- Sliding catch that rides over the flange of busbar trunking and holds an electrical unit there. Once drawn by hand it must stay out.
- Datum: x 0 at the latch's middle, y 0 at the unit's back (positive towards the trunking), z 0 at the trunking's centre line; mm.
- Flange: y 0 to 12, edge at z 73, groove 5 deep behind.
- Guide: channel about 27 wide, with a track 29 x 4.6 at y 14.8 out through the roof at z 105.5; ridges at z 98.2 to 99.4 narrow the track to 26.7. The back wall, y 17.3 to 20, has a notch about 16.5 wide, open below and up to z 88.5, for whatever reaches further back.
- Spring, outside 8, on y 8, from z 88.5 upward.
- Locking plunger, 7.5 diameter, enters 12 deep at z 82.5 when home; if the latch is displaced it pushes on it with up to 400 N.
- Home stop: pockets in the unit's back, x ±11.7, 4 wide, 2.3 deep, from z 74.5 up.
- Travel 8.5. The flange's own lift of 4 must not set the hold.
- 20,000 pieces a year.

Holding, locking and staying open are all done by one straight-pull moulding. Glass-filled PA6 suits the sliding, the spring arms and the 400 N push.

A plate 4 mm thick, 0.8 mm behind the flange, drops to z 69 and so overlaps its edge by 4 mm. Three ramps rise 9 mm over 15, so the flange lifts the latch as the unit is pushed on. The slider in front of the plate has an 8.4 mm hole for the plunger and a cradle for the spring. Two studs on its face set the home position.

An arm 1.4 mm thick at each side carries a 1 mm barb. At the ridge each arm bends about 0.7 mm, roughly 1% strain over its 12.5 mm length. The barbs' upper slopes end at z 94, so a 4 mm lift brings them only to 98, just short of the ridge.

The tip stands 5.5 mm out of the guide and has an eye for a screwdriver.

The part in CadQuery (millimetres):

```python
"""Latch. Drawn lying: X is the brief's x, Y is its z, and Z is its y reversed, so Z points away from the trunking."""

from math import radians, tan
import cadquery as cq

WALL, RIB, PLAY, DRAFT = 3, 2.4, 0.3, 0.6
SLOPE = tan(radians(DRAFT))
FAR = 250
TRUNK_HALF = 73
FLANGE = 12
CATCH = 4
HOOK_Y = FLANGE + 0.8
HOOK_Z = TRUNK_HALF - CATCH
LATCH_RAMP = [(HOOK_Y, HOOK_Z), (HOOK_Y + 1, HOOK_Z), (HOOK_Y + 16, HOOK_Z + 9)]
LATCH_HALF = 13
LATCH_T = 4
LATCH_TOP = 111
GUIDE_TOP = 105.5
SLIDER_LOW = 74.5
SLIDER_TOP = 88.5
RAMP_PITCH = 6
STOP_X, STOP_L, STOP_H = 11.7, 5, 2
ARM_T, ARM_SLOT, ARM_TIP, ARM_ROOT, BARB = 1.4, 1.4, 91, 104.5, 1  # two barbed arms hold the drawn latch open
PLUNGER_Y = 82.5
BOLT_HOLE = 8.4
SPRING_OUTER = 8


def centred(x, y, half_x, half_y):
    return [(x - half_x, y - half_y), (x + half_x, y - half_y), (x + half_x, y + half_y), (x - half_x, y + half_y)]


def drafted(points, r, z0, z1):
    """Extrudes a polygon with rounded corners from z0 to z1, narrowing by the draft."""
    face = cq.Face.makeFromWires(cq.Wire.makePolygon([cq.Vector(x, y, 0) for x, y in points], close=True))
    outline = face.fillet2D(r, face.Vertices()).outerWire()
    narrowed = outline.offset2D(-abs(z1 - z0) * SLOPE)[0]
    sections = [outline.moved(cq.Location(cq.Vector(0, 0, z0))), narrowed.moved(cq.Location(cq.Vector(0, 0, z1)))]
    return cq.Workplane(obj=cq.Solid.makeLoft(sections, True))


tip_y, tip_z = LATCH_RAMP[-1]
back, slot = -HOOK_Y - LATCH_T, LATCH_HALF - ARM_T - ARM_SLOT
side = [(LATCH_HALF, HOOK_Z), (LATCH_HALF, ARM_TIP - ARM_SLOT), (slot, ARM_TIP - ARM_SLOT), (slot, ARM_ROOT),
        (slot + ARM_SLOT, ARM_ROOT), (slot + ARM_SLOT, ARM_TIP), (LATCH_HALF, ARM_TIP), (LATCH_HALF + BARB, ARM_TIP + 0.8),
        (LATCH_HALF + BARB, ARM_TIP + 1.3), (LATCH_HALF, ARM_TIP + 3), (LATCH_HALF, LATCH_TOP)]
latch = drafted([*side, *[(-x, z) for x, z in reversed(side)]], 0.5, -HOOK_Y, back)
latch = latch.cut(drafted(centred(0, GUIDE_TOP - 1.5, 5, 4), 3.8, back, -HOOK_Y))  # eye for a screwdriver

# Three ramps, and the slider with its plunger hole, spring cradle and stops
ramps = (
    cq.Workplane("XY", origin=(0, (HOOK_Z + tip_z) / 2 + 1, -HOOK_Y - 1))
    .rarray(RAMP_PITCH, 1, 3, 1)
    .rect(RIB, tip_z - HOOK_Z)
    .extrude(HOOK_Y + 1 - tip_y, taper=DRAFT)
)
below_ramps = (
    cq.Workplane("YZ")
    .polyline([(z, -y) for y, z in (*LATCH_RAMP[1:], (FAR, tip_z), (FAR, 0))])
    .close()
    .extrude(FAR, both=True)
)
latch = latch.union(ramps).cut(below_ramps)

slider_low, slider_top = SLIDER_LOW - 0.1, SLIDER_TOP + 0.05
slider = (
    cq.Workplane("XY", origin=(0, (slider_low + slider_top) / 2, -HOOK_Y))
    .rect(2 * LATCH_HALF, slider_top - slider_low)
    .extrude(HOOK_Y - PLAY, taper=DRAFT)
)
plunger_hole = cq.Workplane(obj=cq.Solid.makeCone(
    BOLT_HOLE / 2, BOLT_HOLE / 2 + SLOPE * HOOK_Y, HOOK_Y, cq.Vector(0, PLUNGER_Y, -HOOK_Y), cq.Vector(0, 0, 1)))
latch = latch.union(slider).cut(plunger_hole)

cradle_x = SPRING_OUTER / 2 + 1.4
cradle = (
    cq.Workplane("XY", origin=(0, SLIDER_TOP + 0.5, -HOOK_Y))
    .pushPoints([(cradle_x, 0), (-cradle_x, 0)])
    .rect(2, 3)
    .extrude(HOOK_Y - WALL - 1, taper=DRAFT)
)
pocket = drafted(centred(8.6, (SLIDER_LOW + SLIDER_TOP) / 2, 1.8, 4.5), 1, 0, -HOOK_Y)
stops = (
    cq.Workplane("XY", origin=(0, SLIDER_LOW + (STOP_L + 0.05) / 2, -PLAY))
    .pushPoints([(STOP_X, 0), (-STOP_X, 0)])
    .rect(2, STOP_L - 0.05)
    .extrude(STOP_H + PLAY, taper=DRAFT)
)
latch = latch.union(cradle).cut(pocket).cut(pocket.mirror("YZ")).union(stops)

result = latch
```
